- Carries one corner of a steel work table above its bracket.
- Bracket: flat bar top, 35 mm wide, with an M10 thread on its centre line.
- Frame: each bracket carries two spacers and is fillet-welded to an upright frame plate. The plate's face stands 20 mm from the inner screw's axis.
- Table: its underside lies 25 mm above the bracket. An M10 screw passes down through table and spacer.
- Load: allow 10 kN straight down on one corner, from heavy stock and a hand-screwed hold-down.
- Surroundings: indoors, with scale and some oil.
- Quantity: 1,200 a year, four to a machine.

Height and hole follow from the neighbours: 25 mm long, with an 11 mm clearance hole for the M10 screw. The outside diameter is the one free size. The broadest round that still sits fully on the 35 mm bracket with a little to spare is 32 mm, and it would give the table's corner the widest foot. That is too broad for the two inner spacers: they would stand only 4 mm off the frame plate, and a weld across the bracket's top with a longer leg than that would tip them off their seat. So I make the outside 25 mm, which leaves 7.5 mm for the weld.

Strength is no issue: 10 kN on 396 mm² is 25 N/mm², so mild steel S235 does. Bright round bar is already smooth and true outside, and each piece only needs drilling and parting off. Parting also gives the two parallel ends that keep the table level. Paint keeps rust off.

CAD program (FreeCAD, mm):

```python
"""Table spacer."""

import FreeCAD as App
import Part
from FreeCAD import Vector

METRIC = {4: (0.7, 4.5, 7, 3, 8), 5: (0.8, 5.5, 8.5, 4, 10), 6: (1, 6.6, 10, 5, 11), 8: (1.25, 9, 13, 6, 15), 10: (1.5, 11, 16, 8, 18),
          12: (1.75, 13.5, 18, 10, 20), 16: (2, 17.5, 24, 14, 26), 20: (2.5, 22, 30, 17, 33)}
TABLE_Z = 812
TABLE_T = 15
BRACKET_Z = (712, 772)


def disc(diameter, z0, z1):
    return Part.makeCylinder(diameter / 2, z1 - z0, Vector(0, 0, z0))


inside = METRIC[10][1]
outside = 25  # keeps the inner spacers clear of the weld between bracket and frame plate
height = TABLE_Z - TABLE_T - BRACKET_Z[1]

ring = disc(outside, 0, height).cut(disc(inside, 0, height))

result = ring
Part.show(result)
```
